Stretch film comes on card cores with a 76 mm bore and a 7 mm wall, 500 mm long. The roll has to turn freely on a fixed upright steel spindle of 25 mm diameter while film is drawn off. One piece goes in each end of the core.

The lower one carries the whole roll, up to 20 kg, and turns on a felt washer, 70 mm outside and 26 mm inside, that brakes it lightly. The spindle's top is 5 mm above the core's upper end.

Users change rolls several times a day, drop these pieces and never oil them. Cores arrive slightly crushed at the ends. The film itself must not be touched or rubbed. 500 a year.

Dry running on steel, knocks and no oil point to acetal. At 500 a year it is turned from bar, without a mould.

The body is 75.8 mm across, 0.2 mm under the core's bore, and 40 mm long. Only the first 20 mm is parallel. From there it narrows by 4 mm a side, so it finds its way into a dented core by hand.

The flange is 90 mm across, just the outside of the card, so it carries the core and leaves the film free. It is 5 mm thick, which brings the upper piece level with the spindle's top. The roll's 200 N on the felt makes only 0.06 MPa.

The bore is 25.4 mm on the 25 mm spindle, loose enough to drop on and turn with dust about. Both its ends are chamfered. Top and bottom pieces are identical, so neither can be fitted in the wrong place.

The part in FreeCAD (millimetres):

```python
"""Core plug. Fits the 76 mm core of machine film."""

import FreeCAD as App
import Part
from FreeCAD import Vector

CORE_D = 76
SPINDLE_D = 25
PLUG_FLANGE = 90
PLUG_T = 5
PLUG_L = 40


def half_section(*points):
    """The half section (radius, height) of a piece that is round about z."""
    corners = [Vector(x, 0, z) for x, z in points]
    return Part.Face(Part.makePolygon(corners + corners[:1]))


r, hole = CORE_D / 2 - 0.1, SPINDLE_D / 2 + 0.2
plug = half_section(
    (hole + 1, -PLUG_T),
    (PLUG_FLANGE / 2 - 1, -PLUG_T),
    (PLUG_FLANGE / 2, 1 - PLUG_T),
    (PLUG_FLANGE / 2, 0),
    (r, 0),
    (r, PLUG_L / 2),
    (r - 4, PLUG_L),
    (hole + 1, PLUG_L),
    (hole, PLUG_L - 1),
    (hole, 1 - PLUG_T),
).revolve(Vector(0, 0, 0), Vector(0, 0, 1), 360)

result = plug
Part.show(result)
```
